A fixed boss stands exactly where this servo wheel would like its hub. The wheel takes torque low down beside the boss and delivers it above. z = 0 is the boss's top; mm.

- Boss: 6.6 across, on the wheel's own axis.
- Driver: 13 teeth, module 0.3, shift +0.4, 9.0 away, z −2.8 to −1.55; ratio 47 : 13.
- Delivers 0.20 N m at stall to a stub that enters from above, z 0.2 to 1.7: 10 teeth, module 0.4, shift +0.4, turned to 4.3 across. No play.
- Moving neighbours: a wheel below z −2.8; a pinion 6.8 across, 9.0 away, above z −1.3; a wheel above z 1.9.
- About 2,100 rpm, greased; 3,000 a year.

The shape is a hat: a toothed brim low down, a wall round the boss, and a crown above it that grips the stub.

The brim has 47 teeth and is 1.0 mm thick, from z −2.55 to −1.55. That leaves 0.25 mm to the parts above and below. The wall is 1.0 mm thick, 8.2 inside and 10.2 outside. It runs 0.8 mm clear of the boss and 0.5 mm clear of the pinion beside it. The crown is 1.5 mm thick, the full length of the stub.

The crown's hole is broached to the stub's toothed shape with a light press, so its flanks carry the torque. A countersink on top leads the stub in.

The tooth force is 0.20 / 0.00705 = 28 N, and the root stress about 210 MPa. 42CrMo4, turned, hobbed and hardened to 44 HRC, carries that with a tough, thin section.

CAD program (CadQuery, mm):

```python
"""Second wheel. Here z = 0 is the brim's underside, 2.55 below the boss's top."""

import math
import cadquery as cq

SHIFT, PRESSURE_ANGLE, BACKLASH = 0.4, 20, 0.01  # backlash of each gear; the whole train leaves 0.5 degrees of play at the output


class Gear:
    def __init__(self, module, teeth, shift, addendum, backlash=BACKLASH):
        self.module = module
        self.teeth = teeth
        self.shift = shift
        self.addendum = addendum
        self.backlash = backlash


TOPPED = 0.9  # shortened teeth, for a tip land of 0.4 module or more
SECOND_WHEEL = Gear(0.3, 47, -SHIFT, 1)
SECOND_PINION = Gear(0.4, 10, SHIFT, TOPPED)
PRESS, SLIP, LEAD_IN = 0.02, 0.02, 0.2  # interference and play on a diameter; chamfer at seats and spigots
FLANK_PRESS = 0.01
MOUTH_ANGLE = 120
SECOND_WHEEL_T = 1.0
HAT_H = 4.25
HAT_D = 10.2
HAT_BORE = 8.2
HAT_TOP = 1.5
SECOND_STUB_D = 4.3


def polar(radius, degrees):
    return radius * math.cos(math.radians(degrees)), radius * math.sin(math.radians(degrees))


def half_section(*corners):
    """The section of a turned piece, from (diameter, height) corners."""
    return cq.Workplane("XZ").polyline([(d / 2, z) for d, z in corners]).close()


def tip_d(gear):
    return gear.module * (gear.teeth + 2 * gear.addendum + 2 * gear.shift)


def root_d(gear):
    return gear.module * (gear.teeth - 2.5 + 2 * gear.shift)


def working_d(gear):
    """Where the flanks end and the rounded root begins."""
    return root_d(gear) + gear.module / 2


def base_d(gear):
    return gear.module * gear.teeth * math.cos(math.radians(PRESSURE_ANGLE))


def half_tooth(gear, d):
    """Half the angle that an involute tooth spans at diameter d."""
    pressure = math.radians(PRESSURE_ANGLE)
    here = math.acos(min(base_d(gear) / d, 1))
    at_pitch = (math.pi / 2 + 2 * gear.shift * math.tan(pressure) - gear.backlash / gear.module) / gear.teeth
    return math.degrees(at_pitch + math.tan(pressure) - pressure - math.tan(here) + here)


def toothed(gear):
    """A spur gear's outline, tooth by tooth from the one on +x."""
    foot, tip, step = working_d(gear), tip_d(gear), 360 / gear.teeth
    start = max(foot, base_d(gear))
    middle = 0.6 * start + 0.4 * tip

    def flank(d, side, k):
        return polar(d / 2, k * step + side * half_tooth(gear, d))

    outline = cq.Workplane("XY").moveTo(*flank(foot, -1, 0))
    for k in range(gear.teeth):
        if start > foot:
            outline = outline.lineTo(*flank(start, -1, k))
        outline = (
            outline.threePointArc(flank(middle, -1, k), flank(tip, -1, k))
            .threePointArc(polar(tip / 2, k * step), flank(tip, 1, k))
            .threePointArc(flank(middle, 1, k), flank(start, 1, k))
        )
        if start > foot:
            outline = outline.lineTo(*flank(foot, 1, k))
        outline = outline.threePointArc(polar(root_d(gear) / 2, (k + 0.5) * step), flank(foot, -1, k + 1))
    return outline.close()


def socket_corners(pinion, stub_d):
    """The broached hole that grips the shortened teeth of a pinion's stub, and takes the torque on their flanks."""
    step, foot, tip = 360 / pinion.teeth, working_d(pinion), stub_d - PRESS
    flank = [(root_d(pinion) / 2 + 2 * SLIP, 0.42 * step), *[(d / 2, half_tooth(pinion, d) - math.degrees(FLANK_PRESS / d)) for d in (foot, (foot + tip) / 2, tip)]]
    tooth = [(r, -a) for r, a in flank] + [(tip / 2, 0)] + flank[::-1]
    return [polar(r, k * step + a) for k in range(pinion.teeth) for r, a in tooth]


def socket(pinion, stub_d):
    return cq.Workplane("XY").polyline(socket_corners(pinion, stub_d)).close()


def mouth_depth(stub_d):
    """How deep the point of a socket's countersink lies."""
    return (stub_d + LEAD_IN) / 2 / math.tan(math.radians(MOUTH_ANGLE / 2))


def mouth(stub_d, z, inward):
    """The countersink that leads a stub into its socket."""
    section = half_section((0, z), (stub_d + LEAD_IN, z), (0, z + inward * mouth_depth(stub_d)))
    return section.revolve(360, (0, 0), (0, 1))


wheel = (
    toothed(SECOND_WHEEL)
    .extrude(SECOND_WHEEL_T)
    .union(cq.Workplane("XY").circle(HAT_D / 2).extrude(HAT_H))
    .cut(cq.Workplane("XY").circle(HAT_BORE / 2).extrude(HAT_H - HAT_TOP))
    .cut(socket(SECOND_PINION, SECOND_STUB_D).extrude(HAT_H))
    .cut(mouth(SECOND_STUB_D, HAT_H, -1))
)

result = wheel
```
